A small pneumatic cylinder is closed at its rear by this cap. Datum: the shoulder where the 12.0 mm bore opens to 13.0 mm.

- Sealed against the 12.0 mm bore by a 10 × 1 mm O-ring, at up to 7 bar. Over the last 0.52 mm before the shoulder the bore widens to 12.6 mm, a 30° lead-in for the O-ring; the ring must seal ahead of it.
- Held by a DIN 472 13 × 1 circlip, whose inner face lies 0.95 mm behind the shoulder. The circlip's lugs leave a free circle of 6.4 mm in the middle.
- Moving parts come to 2.65 mm ahead of the shoulder. Air must still reach them there.
- The housing ends 3.05 mm behind the shoulder, and nothing may project.
- Removable for changing seals; −35 to 80 °C.
- Make 1,000 a year.

Pressure pushes the cap outward with 0.7 × π/4 × 12² = 79 N, and the circlip takes all of it. That is a light load, so the cap is plain 6061-T6 turned from bar.

A spigot of 11.9 mm enters the bore and carries the O-ring in a groove 10.4 mm in diameter and 1.3 mm wide, which squeezes the ring about 20%. The spigot's edge has a 0.3 mm chamfer. Its inner face stops 0.3 mm short of the moving parts, so air can spread behind them.

The flange is 12.9 mm across and 0.8 mm thick. It has 0.15 mm of room between shoulder and circlip, so the ring can always spring into its groove. The boss on the outside is 0.4 mm high and 5.6 mm wide at its base, and clears the circlip's lugs.

The part in OpenSCAD (millimetres):

```openscad
// Cap. Along z from its inner face: a sealed spigot, the flange that the ring holds, and a boss.
//
// The housing's shoulder, the brief's datum, is at z = 2.35. BORE_FLOOR and the sizes that end in _Y
// are measured back from the housing's front face, 43.95 ahead of the shoulder.

$fn = 96;

BORE_D = 12;
BORE_FLOOR = 24.6;
STROKE_OPEN = 9.2;  // the piston's travel forward and back from PISTON_Y
STROKE_SHUT = 0.9;
CAP_BORE = 13;
SEAL_LEAD = 0.3;
RING_Y = 45.9;
SMALL_GROOVE_W = 1.3;  // for O-rings of 1 mm cord that lie still
SMALL_GROOVE_DEPTH = 0.8;
LARGE_GROOVE_W = 1.9;
PISTON_NOSE_L = 0.6;
PISTON_LAND = 0.8;
RECESS_DEPTH = 0.3;
MAGNET_T = 1.5;
MAGNET_PLAY = 0.2;
WASHER_T = 0.8;
CAP_PLAY = 0.1;
CAP_FLANGE = 0.8;
CAP_SEAL_AT = 1.15;
CAP_GAP = 0.3;  // the moving parts stop so far short of the cap, so the air reaches the whole piston
BOSS_D = 4.8;
BOSS_H = 0.4;
RING_T = 1;
CAP_GROOVE_D = BORE_D - 2 * SMALL_GROOVE_DEPTH;
PISTON_L = PISTON_NOSE_L + 2 * PISTON_LAND + LARGE_GROOVE_W;
PISTON_Y = BORE_FLOOR + STROKE_OPEN;
HUB_L = RECESS_DEPTH + MAGNET_T + MAGNET_PLAY;
WASHER_Y = PISTON_Y + PISTON_L - RECESS_DEPTH;
CAP_Y = WASHER_Y + HUB_L + WASHER_T + STROKE_SHUT + CAP_GAP;
CAP_L = RING_Y - RING_T - CAP_Y;

r = (BORE_D - CAP_PLAY) / 2;
rim = (CAP_BORE - CAP_PLAY) / 2;

module cap() {
    rotate_extrude()
        difference() {
            polygon([
                [0, 0], [r - SEAL_LEAD, 0], [r, SEAL_LEAD],
                [r, CAP_L - CAP_FLANGE], [rim, CAP_L - CAP_FLANGE], [rim, CAP_L],
                [BOSS_D / 2 + BOSS_H, CAP_L], [BOSS_D / 2, CAP_L + BOSS_H], [0, CAP_L + BOSS_H]
            ]);
            translate([CAP_GROOVE_D / 2, CAP_SEAL_AT - SMALL_GROOVE_W / 2])
                square([r, SMALL_GROOVE_W]);
        }
}

cap();
```
